In the swivel joint of a hanging robot, an off-centre motor drives a hollow reducer. This part carries the motion from the motor's pinion to the reducer's planets, round a fixed cable tube. Heights are measured along the tube from the planets' near face.

- Planets: three, 36 teeth, module 2.5, on a radius of 112.5 mm, at heights 0 to 20.
- Pinion: 19 teeth, module 2.5, 150 mm off the axis, at heights 35 to 64.
- Tube: 114 mm across up to height 43, then two ball bearings 110 x 140 x 16 side by side, which must be held both ways.
- Room: 152 mm across from -5 to 27, 270 up to 67, 172 up to 89.
- Load: up to 460 N m, reversing, at about 660 rpm, in grease.
- 300 a year.

The centre distances settle the teeth: 2 × 150 / 2.5 − 19 = 101 for the wheel, 2 × 112.5 / 2.5 − 36 = 54 for the sun. Both are cut on one piece, so no joint between them can slip.

The wheel is 22 mm wide. At 460 N m its teeth carry 3,640 N, and 3,640 / (22 × 2.5) × 2.2 = 146 MPa at the root, which suits case-hardened 16MnCr5. The sun is 21 mm wide and shares its load among three planets.

It is turned from hollow bar, the wheel is hobbed and the sun shaped, and it is then hardened. Its bearing seat and the wheel's teeth are ground. The 20 mm neck between the gears is too short to hob the sun: even a 40 mm hob reaches 20 mm past its axis, and a little more for its tilt, so it would touch the wheel before it had run out of the sun's teeth. A shaper cutter needs only some 6 mm. A usual grinding wheel is larger than the hob and has no room either, so the sun's teeth stay as shaped and hardened, which is common at their π × 0.135 × 660 / 60 = 4.7 m/s. A bore of 116 clears the tube by 1 mm a side and leaves a 6 mm wall at the neck.

The bearings sit 0.02 tight in a 139.98 bore, between a shoulder that touches only the outer ring and a circlip in a 143 groove.

CAD program (CadQuery, mm):

```python
"""Swivel centre gear. z = 0 is the free end of its sun gear, 1 mm before the planets' near face, and +z runs towards the wheel.
The heights in Reducer and Stage count from the carrier's plain face, 116 mm before the planets' near face."""

import math
import cadquery as cq

PRESS = 0.02


def polar(radius, angle):
    return radius * math.cos(math.radians(angle)), radius * math.sin(math.radians(angle))


def evenly(count):
    return [360 * k / count for k in range(count)]


def stepped(steps, start=0, inside=False, chamfer=0.5):
    """The line (radius, z) of steps (diameter, z at its end), with a chamfer on each corner that stands out."""
    line, sign = [], -1 if inside else 1
    for k, (d, end) in enumerate(steps):
        first = k == 0 or sign * (d - steps[k - 1][0]) > 2 * chamfer
        last = k == len(steps) - 1 or sign * (d - steps[k + 1][0]) > 2 * chamfer
        line += [(d / 2 - sign * chamfer, start), (d / 2, start + chamfer)] if first else [(d / 2, start)]
        line += [(d / 2, end - chamfer), (d / 2 - sign * chamfer, end)] if last else [(d / 2, end)]
        start = end
    return line


def turned(outside, inside):
    """A turned body about z from its outer and inner steps."""
    line, bore = stepped(outside), stepped(inside, inside=True)
    return cq.Workplane("XZ").polyline(line + bore[::-1]).close().revolve(360, (0, 0), (0, 1))


class Clip:
    """A circlip: the diameters of its groove and of its free edge, and the groove's width."""
    groove = 143
    edge = 131
    slot = 2.15


def tooth_spaces(module, count, start, end):
    """The room around a spur gear of 20 degrees with a tooth on +x."""
    pitch, root, tip = module * count / 2, module * (count / 2 - 1.25), module * (count / 2 + 1)
    base = pitch * math.cos(math.radians(20))

    def involute(r):
        return math.degrees(math.sqrt((r / base) ** 2 - 1) - math.acos(base / r))

    def half(r):
        return math.degrees((math.pi * module - 2 * BACKLASH) / (2 * module * count)) + involute(pitch) - involute(r)

    def spot(r, angle, side):
        return polar(r, angle + side * half(r))

    middle = (root + tip) / 2
    spaces = (
        cq.Workplane("XY", origin=(0, 0, start))
        .circle(module * (count + 3) / 2)
        .moveTo(*spot(root, 0, -1))
    )
    for angle in evenly(count):
        if angle > 0:
            spaces = spaces.lineTo(*spot(root, angle, -1))
        spaces = (
            spaces.threePointArc(spot(middle, angle, -1), spot(tip, angle, -1))
            .lineTo(*spot(tip, angle, 1))
            .threePointArc(spot(middle, angle, 1), spot(root, angle, 1))
        )
    return spaces.close().extrude(end - start, combine=False)


BACKLASH = 0.1  # off each gear's tooth


class Reducer:
    """A two-stage cycloidal reducer: the carrier's plain face on z = 0, the planets towards +z."""
    module = 2.5
    sun = 54


class Stage:
    """Double centre gear of a hollow joint; heights as on its reducer."""
    module = 2.5
    wheel = 101
    sun_z = (115, 136)
    wheel_z = (156, 178)
    hub = (165, 201)  # diameter, end
    bearing = (110, 140, 16)  # bore, outside, width
    bearing_z = 159
    clip = Clip  # holds the bearings in the gear
    tube = 114  # diameter of the cable tube's body
    clip_z = bearing_z + 2 * bearing[2]


gear = Reducer
stage = Stage

# Outside and inside of a double centre gear, from the end of its sun gear.
z, outer = stage.sun_z[0], stage.bearing[1]
outside = [
    (gear.module * (gear.sun + 2), stage.sun_z[1] - z),
    (gear.module * (gear.sun - 2.5) - 0.75, stage.wheel_z[0] - z),
    (stage.module * (stage.wheel + 2), stage.wheel_z[1] - z),
    (stage.hub[0], stage.hub[1] - z),
]
inside = [
    (stage.tube + 2, stage.bearing_z - z - 1),
    (outer - 7, stage.bearing_z - z),
    (outer - PRESS, stage.hub[1] - z),
]
groove = (
    cq.Workplane("XY", origin=(0, 0, stage.clip_z - z))
    .circle(stage.clip.groove / 2)
    .circle(stage.clip.edge / 2)
    .extrude(stage.clip.slot)
)

wheel = (
    turned(outside, inside)
    .cut(groove)
    .cut(tooth_spaces(gear.module, gear.sun, -1, outside[0][1]))
    .cut(tooth_spaces(stage.module, stage.wheel, outside[1][1], outside[2][1]))
)

result = wheel
```
